This is the fixed housing of a spinning rangefinder. Datum: turret axis and deck top; y rearward, mm.
- Feet: M2.5 pillars, tops at height 10, at (±25, -36) and (±33, 18.7).
- Bearing: 42 outside, height 11.3 to 18.3, clamped from above by a ring with three screws at radius 24.3 (30°, 150°, 270°).
- Motor: hangs at (0, -49), face at 7.5, boss 6.2, two M2.5 holes 20 apart. It runs warm, and the belt pulls it with 1.9 N at height 16.8, all its life.
- Rotor and belt reach radius 32.5 between heights 10.2 and 18.5; a skirt of radius 34.3 turns above that.
- Circuit board against the underside at 7.5, its screws in line with the ring's. Its optical fork, 4.2 x 6.4, stands up at (0, 29.4).
- Stay on the 125 deck, centred at y = -8.
- 300 a year, for several years.

A steady pull from a warm motor makes plastics creep. I mould the frame in PC-ABS, which stays stiff warmer than PETG does. Features open along the axis, so a simple two-part tool serves, and a few years at 300 can repay it.

The outline is a 35 mm radius round the turret with a 32 mm wide lobe for the motor. Walls are about 1.6 mm and the floor 1.5 mm. The belt has 0.9 mm to the wall. Its pull, 1.9 N at 9.3 mm above the motor's face, bends the lobe's floor by about 2 N/mm² even without help from the walls.

The bearing seat is 41.84 mm at its shoulder and grips the race by 0.16 mm, a strain of 0.4 %. It has 0.6° of draft, against 1° on the outer walls.

Three bosses at radius 24.3 have pilot holes from both ends: the ring's screws enter from above, the board's from below. The ears are 1.8 mm thick over the pillars. A window in the floor passes the fork.

The model, in CadQuery:

```python
"""Lidar frame."""

import math
import cadquery as cq

M25_HOLE = 2.7
PILOT = 1.6
M25_LOOSE = 2.9
MOTOR_Y = -49
DRAFT, LEAST_DRAFT, ROOT_R = 1, 0.6, 0.4  # of the lidar's housings
FRAME_R, FRAME_Z, FRAME_PARTING, FRAME_TOP, FRAME_WALL, FRAME_FLOOR = 35, 7.5, 10, 17, 1.6, 9
LOBE_X, LOBE_CORNER, LOBE_NOSE = 16, -57.5, -61.5
FRONT_EAR, REAR_EAR, LIDAR_EAR_R, REAR_EAR_TOP, REAR_EAR_SPREAD, EAR_BLEND = (25, -36), (33, 18.7), 4.3, 15, 13, 1
EAR_FLOOR, EAR_BORE, EAR_RELIEF, PEG_D, PEG_L, PEG_OUT, PEG_ANGLE = 11.8, 5.4, 6.4, 1.2, 4, 3.6, 40
CAN_BOSS = 6.2
CAN_SCREWS = 20
BELT_LEAD = 0.6
BEARING_OD = 42
BEARING_W = 7
BEARING_Z = 11.3
BEARING_TOP, SEAT_LEAD = BEARING_Z + BEARING_W, 0.4
BEARING_GRIP = 0.16
SEAT_WALL = 1.8
OUTER_SHOULDER = 19.5
OUTER_SCREW_R = 24.3
SCREW_START = 30
BOSS_D = 4.4
ROTOR_IN = 28.8
TOOTH_T = 1.2
FORK_R, FORK = ROTOR_IN + TOOTH_T / 2, (4.2, 6.4, 5.4)  # RPI-352 optical fork


def tan(degrees):
    return math.tan(math.radians(degrees))


def polar(r, degrees):
    return r * math.cos(math.radians(degrees)), r * math.sin(math.radians(degrees))


def three(r, start=SCREW_START):
    return [polar(r, start + 120 * k) for k in range(3)]


def pair(x, y):
    return [(x, y), (-x, y)]


def tangent(point, centre, r, side):
    """Where a line from the point touches the circle."""
    dx, dy = point[0] - centre[0], point[1] - centre[1]
    x, y = polar(r, math.degrees(math.atan2(dy, dx) + side * math.acos(r / math.hypot(dx, dy))))
    return centre[0] + x, centre[1] + y


LIDAR_EARS = pair(*FRONT_EAR) + pair(*REAR_EAR)


def rod(d, z0, z1, points=((0, 0),), draft=0):
    """Round features along z, d across at z0, that narrow by their draft toward z1."""
    height = abs(z1 - z0)
    up = cq.Vector(0, 0, 1 if z1 > z0 else -1)
    if draft:
        body = cq.Solid.makeCone(d / 2, d / 2 - height * tan(draft), height, cq.Vector(0, 0, 0), up)
    else:
        body = cq.Solid.makeCylinder(d / 2, height, cq.Vector(0, 0, 0), up)
    return cq.Workplane(obj=cq.Compound.makeCompound([body.moved(cq.Location(cq.Vector(x, y, z0))) for x, y in points]))


def frame_outline(z):
    corner = (LOBE_X, LOBE_CORNER)
    touch = tangent(corner, (0, 0), FRAME_R, 1)
    return (
        cq.Workplane("XY", origin=(0, 0, z))
        .moveTo(-LOBE_X, LOBE_CORNER)
        .threePointArc((0, LOBE_NOSE), corner)
        .lineTo(*touch)
        .threePointArc((0, FRAME_R), (-touch[0], touch[1]))
        .close()
    )


def rim_outline(z):
    """The frame's outline with its front ears, which blend into the wall."""
    corner = (LOBE_X, LOBE_CORNER)
    touch = tangent(corner, (0, 0), FRAME_R, 1)
    length = math.dist(corner, touch)
    ux, uy = (touch[0] - corner[0]) / length, (touch[1] - corner[1]) / length

    def on_wall(along, out):
        return corner[0] + along * ux + out * uy, corner[1] + along * uy - out * ux

    def flip(point):
        return -point[0], point[1]

    dx, dy = FRONT_EAR[0] - corner[0], FRONT_EAR[1] - corner[1]
    along, out = dx * ux + dy * uy, dx * uy - dy * ux
    reach = math.sqrt((LIDAR_EAR_R + EAR_BLEND) ** 2 - (EAR_BLEND - out) ** 2)
    share = LIDAR_EAR_R / (LIDAR_EAR_R + EAR_BLEND)
    wall_a, wall_b = on_wall(along - reach, 0), on_wall(along + reach, 0)
    ear_a, ear_b = (on_wall(along + side * reach * share, out + (EAR_BLEND - out) * share) for side in (-1, 1))
    tip = on_wall(along, out + LIDAR_EAR_R)
    return (
        cq.Workplane("XY", origin=(0, 0, z))
        .moveTo(-LOBE_X, LOBE_CORNER)
        .threePointArc((0, LOBE_NOSE), corner)
        .lineTo(*wall_a)
        .tangentArcPoint(ear_a, relative=False)
        .threePointArc(tip, ear_b)
        .tangentArcPoint(wall_b, relative=False)
        .lineTo(*touch)
        .threePointArc((0, FRAME_R), flip(touch))
        .lineTo(*flip(wall_b))
        .tangentArcPoint(flip(ear_b), relative=False)
        .threePointArc(flip(tip), flip(ear_a))
        .tangentArcPoint(flip(wall_a), relative=False)
        .close()
    )


def rear_ear_outline(centre, r, root, spread, z):
    """A round end of radius r that widens to its root on the frame's wall."""
    angle = math.degrees(math.atan2(centre[1], centre[0]))
    a, b = (polar(root, angle + side * spread) for side in (-1, 1))
    ta, tb = tangent(a, centre, r, 1), tangent(b, centre, r, -1)
    return (
        cq.Workplane("XY", origin=(0, 0, z))
        .moveTo(*ta)
        .threePointArc(polar(math.hypot(*centre) + r, angle), tb)
        .lineTo(*b)
        .lineTo(*a)
        .close()
    )


seat, lean = (BEARING_OD - BEARING_GRIP) / 2, (BEARING_W - SEAT_LEAD) * tan(LEAST_DRAFT)
room = (
    frame_outline(FRAME_TOP)
    .offset2D(-FRAME_WALL, "intersection")
    .extrude(FRAME_FLOOR - FRAME_TOP, taper=DRAFT)
    .cut(rod(2 * LIDAR_EAR_R + 0.2, FRAME_FLOOR, FRAME_TOP, pair(*FRONT_EAR), DRAFT))
)

frame = rim_outline(FRAME_PARTING).extrude(FRAME_TOP - FRAME_PARTING, taper=DRAFT)
frame = frame.union(frame_outline(FRAME_PARTING).extrude(FRAME_Z - FRAME_PARTING, taper=DRAFT))
for centre in pair(*REAR_EAR):
    ear = rear_ear_outline(centre, LIDAR_EAR_R, FRAME_R - 0.8, REAR_EAR_SPREAD, FRAME_PARTING)
    bore = rear_ear_outline(centre, EAR_BORE / 2, FRAME_R + 0.4, REAR_EAR_SPREAD / 2, REAR_EAR_TOP)
    frame = frame.union(ear.extrude(REAR_EAR_TOP - FRAME_PARTING, taper=DRAFT))
    frame = frame.cut(bore.extrude(EAR_FLOOR - REAR_EAR_TOP, taper=DRAFT))
frame = frame.cut(room)

x, y = polar(PEG_OUT, PEG_ANGLE)
frame = (
    frame.union(rod(PEG_D, FRAME_PARTING, FRAME_PARTING - PEG_L, pair(REAR_EAR[0] + x, REAR_EAR[1] + y), DRAFT))
    .cut(rod(M25_LOOSE, FRAME_PARTING, EAR_FLOOR, LIDAR_EARS))
    .cut(rod(EAR_BORE, FRAME_TOP, EAR_FLOOR, pair(*FRONT_EAR), DRAFT))
    .cut(rod(EAR_RELIEF, FRAME_Z, FRAME_PARTING, pair(*FRONT_EAR), DRAFT))
    # lets the belt past the rotor's lip
    .cut(rod(2 * (FRAME_R - FRAME_WALL + BELT_LEAD), FRAME_TOP, FRAME_TOP - BELT_LEAD, draft=45))
    # bearing seat and its screw bosses
    .union(rod(2 * (seat + SEAT_WALL), FRAME_FLOOR, BEARING_TOP, draft=DRAFT))
    .union(rod(BOSS_D + 0.3, FRAME_FLOOR, BEARING_TOP, three(OUTER_SCREW_R), DRAFT))
)
frame = frame.edges(
    cq.selectors.BoxSelector((-99, -99, FRAME_FLOOR - 0.05), (99, 99, FRAME_FLOOR + 0.05), boundingbox=True)
).fillet(ROOT_R)

for mouth in (FRAME_Z, BEARING_TOP):
    frame = frame.cut(rod(PILOT, mouth, (FRAME_Z + BEARING_TOP) / 2, three(OUTER_SCREW_R), LEAST_DRAFT))
frame = frame.cut(
    cq.Workplane("XZ")
    .polyline([
        (0, FRAME_Z), (OUTER_SHOULDER - 0.1, FRAME_Z), (OUTER_SHOULDER, BEARING_Z), (seat, BEARING_Z),
        (seat + lean, BEARING_TOP - SEAT_LEAD), (seat + SEAT_LEAD, BEARING_TOP), (0, BEARING_TOP),
    ])
    .close()
    .revolve(360, (0, 0, 0), (0, 1, 0))
)
frame = frame.cut(  # window for the optical fork
    cq.Workplane("XY", origin=(0, FORK_R, FRAME_Z))
    .rect(FORK[0] + 0.6, FORK[1] + 0.4)
    .extrude(FRAME_FLOOR - FRAME_Z)
)
frame = frame.cut(rod(CAN_BOSS + 0.1, FRAME_Z, FRAME_FLOOR, [(0, MOTOR_Y)]))
frame = frame.cut(rod(M25_HOLE, FRAME_Z, FRAME_FLOOR, pair(CAN_SCREWS / 2, MOTOR_Y)))

result = frame
```
